- Trips the inductive switches of a carriage near the end of its travel. One dog stands at each end, facing the opposite way.
- Datum: the point where the limit switch must trip, on that switch's line; x back toward mid-travel, y toward the rail.
- The limit switch runs along y = 0; a home switch runs along y = -25, sits 30 mm nearer to mid-travel and must respond earlier.
- Switches: M12, 4 mm range. Their faces pass 2 mm above the top of a 10 mm thick steel strip whose edge is at y = 30. The dog is fixed to that edge.
- After tripping, the carriage can overrun about 64 mm; the limit signal must stay on.
- A block under the carriage passes beyond y = -60.
- No load. Indoors, wood dust. 60 a year.

An inductive switch needs only a flat steel target at the right height. The dog is therefore 10 mm S235 plate, flush with the strip, which gives the switches their 2 mm gap.

Its edge at x = 0 trips the limit switch. The body runs 65 mm beyond, so the signal holds for the whole 64 mm overrun. A tongue from y = -38 to -15 reaches 45 mm back toward mid-travel and lies under the home switch only. That switch trails the limit switch by 30 mm, so it responds 45 - 30 = 15 mm earlier. One plate thus serves both switches without a second bracket.

The inner edge at y = -38 stays 22 mm clear of the passing block. The outer edge at y = 30 butts against the strip and is welded there, so the trip point cannot be knocked out of place.

The plate is flat and the same from both sides. Turned over, it serves the other end. Laser cutting gives the outline, with 3 mm corner radii.

The part in build123d (millimetres):

```python
"""Traverse dog."""

from build123d import *

RAIL_Y = 290
STRIP_W = 40
STRIP_T = 10
TRAVERSE_SWITCHES = [(55, 240), (115, 240), (85, 215)]      # x, y: two limits and home
DOG_L = 65
DOG_TONGUE = 45
back = RAIL_Y - STRIP_W / 2 - TRAVERSE_SWITCHES[0][1]

with BuildPart() as cam:
    with BuildSketch():
        Polygon((-DOG_L, -38), (DOG_TONGUE, -38), (DOG_TONGUE, -15), (0, -15), (0, back), (-DOG_L, back), align=None)
        fillet(vertices(), 3)
    extrude(amount=STRIP_T / 2, both=True)

result = cam.part
```
